Network and positioning electronics on a field cart need a housing under the roof. It hangs on two upright straps, 200 mm apart, each with two M5 threads 290 mm apart. From the middle of those four threads, the roof is 207 mm above, another cabinet's wall 240 mm inboard and a post 280 mm outboard. The same screws carry, on 10 mm spacers, a 2 mm plate of 340 x 320 mm with devices up to 100 mm tall. A fan in the removable front reaches 32 mm in from the outer face. Four cable bundles arrive from below, 100 mm apart about the middle, and one leaves outboard, 150 mm above the middle, all through M25 glands 100 mm from the back. Air must get out, and dust and rain must stay out. One per cart, 10 carts a year.

High on the cart, weight counts, so I fold this from 2 mm 5052 aluminium, weld the corners and powder-coat it afterwards.

The plate sets the face: 340 x 320 mm with room round it for wiring gives 400 x 410 mm, which still clears the roof by 2 mm. Depth is a stack. Back wall, spacers, plate and the tallest device come to 114 mm. With the tray 158 mm deep and a 2 mm lid on it, the fan ends 128 mm from the back, so 14 mm stays free. A 4 mm frame, made as a part of its own, is welded into the mouth before coating, 2 mm below the edge. It takes the lid's M4 screws, and a foam gasket lies on it.

The back has four 5.5 mm holes for the straps. Four 25.5 mm gland holes are in the floor, where water can't run in along the cables, and one is in the outboard wall. Air leaves through eight 28 x 8 mm slots in the inboard wall, which the neighbouring cabinet, 40 mm away, shelters from rain. A filter mat of 188 x 40 mm, glued behind them, keeps the dust out.

The part in FreeCAD (millimetres):

```python
"""Data cabinet. It lies on its back, with y up and x outboard; the origin is in the middle of the four strap holes, on the back's outer face."""

import math
import FreeCAD as App
import Part
from FreeCAD import Vector

CLEAR = {3: 3.4, 4: 4.5, 5: 5.5, 6: 6.6, 8: 8.4, 10: 11, 12: 12.5}
WIDE_GLAND_HOLE = 25.5
VENT_SLOT = (28, 8)
VENT_PITCH = 24
VENT_SLOTS = 8
CABINET = (400, 410, 158)
CABINET_T = 2
CABINET_SCREWS = (100, 145)
CABINET_GLANDS = (-150, -50, 50, 150)
CABINET_SIDE_GLAND, CABINET_VENT_DEPTH = 150, 80
X, Y, Z = Vector(1, 0, 0), Vector(0, 1, 0), Vector(0, 0, 1)


def corners(x, y):
    return [(-x, -y), (x, -y), (x, y), (-x, y)]


def polar(radius, angle):
    return radius * math.cos(math.radians(angle)), radius * math.sin(math.radians(angle))


def at_height(points, z):
    return [(x, y, z) for x, y in points]


def holes(points, d, depth, way=-Z):
    """Round holes that start at the points."""
    return [Part.makeCylinder(d / 2, depth, Vector(*p), way) for p in points]


def bend(x, width, t):
    """Sheet that starts at x and bends up from +x to +z; the inside radius is t."""
    def point(radius, angle):
        across, up = polar(radius, angle)
        return Vector(x + across, -width / 2, 2 * t + up)

    outer = [point(2 * t, angle) for angle in (-90, -45, 0)]
    inner = [point(t, angle) for angle in (0, -45, -90)]
    wire = Part.Wire([
        Part.Arc(*outer).toShape(),
        Part.LineSegment(outer[-1], inner[0]).toShape(),
        Part.Arc(*inner).toShape(),
        Part.LineSegment(inner[-1], outer[0]).toShape(),
    ])
    return Part.Face(wire).extrude(Y * width)


def tray(width, height, depth, t):
    """A folded box, open toward +z; its corner seams are welded and polished, but drawn 0.2 open"""
    base = Part.makeBox(width - 4 * t, height - 4 * t, t, Vector(2 * t - width / 2, 2 * t - height / 2, 0))
    sides = []
    for angle, across, along in ((0, width, height), (180, width, height), (90, height, width), (270, height, width)):
        wall_width = along - 2 * t - 0.4
        wall = Part.makeBox(t, wall_width, depth - 2 * t, Vector(across / 2 - t, -wall_width / 2, 2 * t))
        for shape in (bend(across / 2 - 2 * t, along - 4 * t, t), wall):
            sides.append(shape.rotated(Vector(0, 0, 0), Z, angle))
    return base.multiFuse(sides).removeSplitter()


def vent(centre, t):
    """A row of upright slots along y."""
    length, width = VENT_SLOT
    r, h = width / 2, (length - width) / 2
    slots = []
    for i in range(VENT_SLOTS):
        middle = centre + Y * ((i - (VENT_SLOTS - 1) / 2) * VENT_PITCH) - X * t
        a, b = middle - Y * r - Z * h, middle + Y * r - Z * h
        c, d = middle + Y * r + Z * h, middle - Y * r + Z * h
        wire = Part.Wire([
            Part.Arc(a, middle - Z * (h + r), b).toShape(),
            Part.LineSegment(b, c).toShape(),
            Part.Arc(c, middle + Z * (h + r), d).toShape(),
            Part.LineSegment(d, a).toShape(),
        ])
        slots.append(Part.Face(wire).extrude(X * (2 * t)))
    return slots


CABINET_HOLES = corners(*CABINET_SCREWS)
CABINET_GLAND_DEPTH = 100
side = 1

box = tray(*CABINET, CABINET_T)
cuts = holes(at_height(CABINET_HOLES, CABINET_T), CLEAR[5], CABINET_T)
cuts += holes([(x, -CABINET[1] / 2, CABINET_GLAND_DEPTH) for x in CABINET_GLANDS], WIDE_GLAND_HOLE, CABINET_T, Y)
cuts += holes([(side * CABINET[0] / 2, CABINET_SIDE_GLAND, CABINET_GLAND_DEPTH)], WIDE_GLAND_HOLE, CABINET_T, X * -side)
cuts += vent(Vector(-side * CABINET[0] / 2, 0, CABINET_VENT_DEPTH), CABINET_T)

result = box.cut(cuts)
Part.show(result)
```
